When a prosthetic foot lands on its heel, this part softens the blow. It sits between a flat sole leaf and the curved steel spring that rises to the ankle.

Datum: top of the sole leaf, on the leg's axis.
- The sole leaf is flat here and 36 mm wide. It is held at the toes and free at the heel.
- The spring is 32 mm wide. Its underside is an arc of 72 mm radius, centred 47 mm ahead and 80 mm up, and ends in an upright back face 25 mm behind the datum.
- Heel strike presses the part with about 1.3 kN, a million times a year or more.
- It must stay between the leaves without rattling.
- −15 to 65 °C, damp.

Two in each set of legs: 400 a year.

The gap is a wedge with a curved roof, so a solid block shaped to it spreads the load without any hardware. I press it in EPDM, which stays elastic over this range of temperature and doesn't mind water. About 65 Shore A is the starting point; the stiffness is to be tested.

The block runs from 12 mm ahead of the axis to 20 mm behind it, and is 25 mm wide. That leaves room at both sides for the rubber to bulge under the 32 mm spring. On 32 × 25 mm, 1.3 kN makes a mean pressure of 1.6 MPa.

Its top follows the spring's arc, so the height grows from 17 mm in front to 45 mm behind. The heel end, where the leaf moves most, thus has the most rubber. The top is cut flat at 45 mm, which avoids a thin lip. Both faces are plain for gluing.

CAD program (CadQuery, mm):

```python
"""Heel cushion.

The top of the sole leaf, the brief's datum, lies at z = 21 here; the toes are toward -y. The keel is the curved steel spring.
"""

import math
import cadquery as cq

SOLE_Z = 14
SOLE_THICK = 5
KEEL_THICK = 8
SOLE_SWELL = 7
KEEL_KNEE = -104
KEEL_BEND = 64
KEEL_SLOPE = 9
KEEL_FACE = 17
CUSHION = (-12, 20)
CUSHION_HALF = 12.5
CUSHION_TOP = 66


def tan(angle):
    return math.tan(math.radians(angle))


LEAF_Z = SOLE_Z + SOLE_THICK


def keel_z(y):
    """The height of a keel's underside where it rises from the sole leaf."""
    return LEAF_Z + (y - KEEL_KNEE) * tan(KEEL_SLOPE)


KEEL_BACK = KEEL_FACE + KEEL_THICK
BEND_RADIUS = KEEL_BEND + KEEL_THICK
# The bend's outer face is tangent to the sloping underside and the upright back
BEND_Y = KEEL_BACK - BEND_RADIUS
BEND_Z = keel_z(KEEL_BACK) + BEND_RADIUS / tan((90 + KEEL_SLOPE) / 2)
CUSHION_BOTTOM = SOLE_Z + SOLE_SWELL

keel_bend = (
    cq.Workplane("YZ")
    .center(BEND_Y, BEND_Z)
    .circle(BEND_RADIUS)
    .extrude(2 * CUSHION_HALF, both=True)
)

result = (
    cq.Workplane("XY", origin=(0, CUSHION[0], CUSHION_BOTTOM))
    .box(
        2 * CUSHION_HALF,
        CUSHION[1] - CUSHION[0],
        CUSHION_TOP - CUSHION_BOTTOM,
        centered=(True, False, False),
    )
    .cut(keel_bend)
)
```
